Design the beam that joins a vehicle's two front castors and rocks across the body, so that both stay on an uneven floor. 200 a year, indoors.

Datum: the pivot's centre, 127 above the floor, axis lengthwise.
- Pivot: a 12 mm pin between lugs 38.8 apart, in two flanged bushes (outside 14, length 12, flange 1 thick).
- Castors: swivel axes 10 ahead and 145 to each side, plates 27 below the pivot, four M8 screws each on 51.5 lengthwise by 61.5 across. Trail 30.
- A fixed plate lies beneath, its top 24 below the pivot, out to 98 each side; from 29 behind the pivot's centre backward it reaches out to 192.
- Bought buffers, 25 across and 8 high with M6 studs, end the swing on that plate at about 2 degrees, 75 off centre.
- Behind, a module's face stands 18 from the centre, 32 to 84 off on one side, and a loudspeaker 11 from it, 25 to 71 off on the other.

Load: 1100 N, at worst all on one castor.

The castor plates sit lower than the top of the fixed plate between them, so the beam has to arch. Two feet 12 mm thick take the castors, with M8 threads one and a half diameters deep. A bar 25 wide and 26 high crosses above the plate, 11 mm clear of it: 8 for the buffer and 3 for its travel.

The bar swells to a 36 mm boss at the pivot, which leaves 0.4 mm beside each bush flange. The worst moment is there: 1100 N at 145 + 30 mm is 193 N m. With the 14 mm bore taken out the modulus is 3420 mm³, so 56 MPa against 240 for 6061-T6.

The bar lies forward of the pivot's centre, which clears the module and the loudspeaker. At 200 a year I mill it from a block; a forging or casting would need tooling. Both boss faces are finished in one pass and the bore is reamed square to them.

The part in OpenSCAD (millimetres):

```openscad
// Front axle. Arches over the fixed plate, with a front castor under each foot.
//
// The origin is on the floor under the vehicle's middle, with X ahead and Z up; the pivot's centre is at (255, 0, 127).

$fn = 96;
eps = 0.01;

PLATE = 3;
GAP = 0.5;
CASTOR_X = 265;
CASTOR_Y = 145;
CASTOR_H = 100;
CASTOR_HOLES = [51.5, 61.5];
BRIDGE_Z = CASTOR_H + PLATE;
ARM_W = 40;
BEAM_T = 12;
BUSH_D = 14;
BUSH_FLANGE = 1;
PIVOT_LUG = 4;
LUG_PLAY = 0.4;
LUG_SPAN = ARM_W + 2 * (BUSH_FLANGE + LUG_PLAY + PIVOT_LUG);
FRONT_PIVOT_X = 255;
BAR_W = 25;
BAR_H = 26;
BAR_END = 135;
BAR_R = 2;
BOSS_Y = 14;
BOSS_RUN = 18;
BOSS_R = 12;
BUFFER_H = 8;
BUFFER_TAP = 12;
BUFFER_Y = 75;
BUFFER_GAP = 3;
AXLE_LUG = 6;
BOSS_L = LUG_SPAN - 2 * (AXLE_LUG + LUG_PLAY + BUSH_FLANGE);
BAR_X = FRONT_PIVOT_X + (BOSS_L - BAR_W) / 2;  // the bar's middle
BAR_Z = BRIDGE_Z + BUFFER_GAP + BUFFER_H;      // and its underside
FRONT_PIVOT_Z = BAR_Z + BAR_H / 2;
FOOT_SIZE = [for (span = CASTOR_HOLES) span + 20];
FOOT_Y = CASTOR_Y - FOOT_SIZE[1] / 2;  // where a castor's foot begins

function unit(v) = v / norm(v);

// The arc that rounds the corner p between its neighbours a and b.
function round_off(a, p, b, radius, steps = 24) =
    let (
        u = unit(a - p),
        v = unit(b - p),
        half = acos(u * v) / 2,
        centre = p + unit(u + v) * radius / sin(half),
        start = p + u * radius / tan(half) - centre,
        from = atan2(start[1], start[0]),
        sweep = sign(cross(-u, v)) * (180 - 2 * half)
    )
    [for (i = [0:steps])
        let (t = from + sweep * i / steps)
        centre + radius * [cos(t), sin(t)]];

// A round along Z.
module rod(d, z0, z1) {
    translate([0, 0, z0]) cylinder(d = d, h = z1 - z0);
}

// A rounded rectangle about the origin.
module rounded(size, radius) {
    offset(r = radius) square([size[0] - 2 * radius, size[1] - 2 * radius], center = true);
}

module axle_feet() {
    translate([CASTOR_X, 0])
        rounded([FOOT_SIZE[0], 2 * CASTOR_Y + FOOT_SIZE[1]], 8);
}

// The front axle's bar from above; it swells to a boss for the two bushes.
module axle_bar() {
    front = BAR_X + BAR_W / 2;
    back = BAR_X - BAR_W / 2;
    half = [[front, BAR_END], [back, BAR_END], [back, BOSS_Y + BOSS_RUN], [front - BOSS_L, BOSS_Y]];
    radii = [8, 8, BOSS_R, 4];
    points = concat(half, [for (i = [3:-1:0]) [half[i][0], -half[i][1]]]);
    n = len(points);
    polygon([for (i = [0:n - 1])
        each round_off(points[(i + n - 1) % n], points[i], points[(i + 1) % n], radii[min(i, n - 1 - i)])]);
}

// The arch between the feet.
module arch() {
    height = BAR_Z - CASTOR_H + BEAM_T;
    translate([CASTOR_X, 0, BAR_Z - height / 2])
        rotate([90, 0, 90])
            linear_extrude(2 * FOOT_SIZE[0], center = true)
                rounded([2 * FOOT_Y, height], BAR_R);
}

// The bore for the bushes, chamfered at both ends.
module pivot_bore() {
    translate([FRONT_PIVOT_X, 0, FRONT_PIVOT_Z])
        for (side = [-1, 1])
            rotate([0, side * 90, 0]) {
                rod(BUSH_D, -1, BOSS_L / 2 + 1);
                translate([0, 0, BOSS_L / 2 - GAP])
                    cylinder(r1 = BUSH_D / 2, r2 = BUSH_D / 2 + GAP + eps, h = GAP + eps);
            }
}

difference() {
    union() {
        translate([0, 0, CASTOR_H]) linear_extrude(BEAM_T) axle_feet();
        translate([0, 0, CASTOR_H]) linear_extrude(BAR_Z + BAR_H - CASTOR_H) axle_bar();
    }
    arch();
    pivot_bore();
    for (y = [-CASTOR_Y, CASTOR_Y], i = [-1, 1], j = [-1, 1])
        translate([CASTOR_X + i * CASTOR_HOLES[0] / 2, y + j * CASTOR_HOLES[1] / 2, 0])
            rod(8, CASTOR_H - 1, CASTOR_H + BEAM_T + 1);  // tapped M8
    for (y = [-BUFFER_Y, BUFFER_Y])
        translate([BAR_X, y, 0]) {
            rod(6, BAR_Z - eps, BAR_Z + BUFFER_TAP);  // tapped M6
            rod(5, BAR_Z - eps, BAR_Z + BUFFER_TAP + 4);
        }
}
```
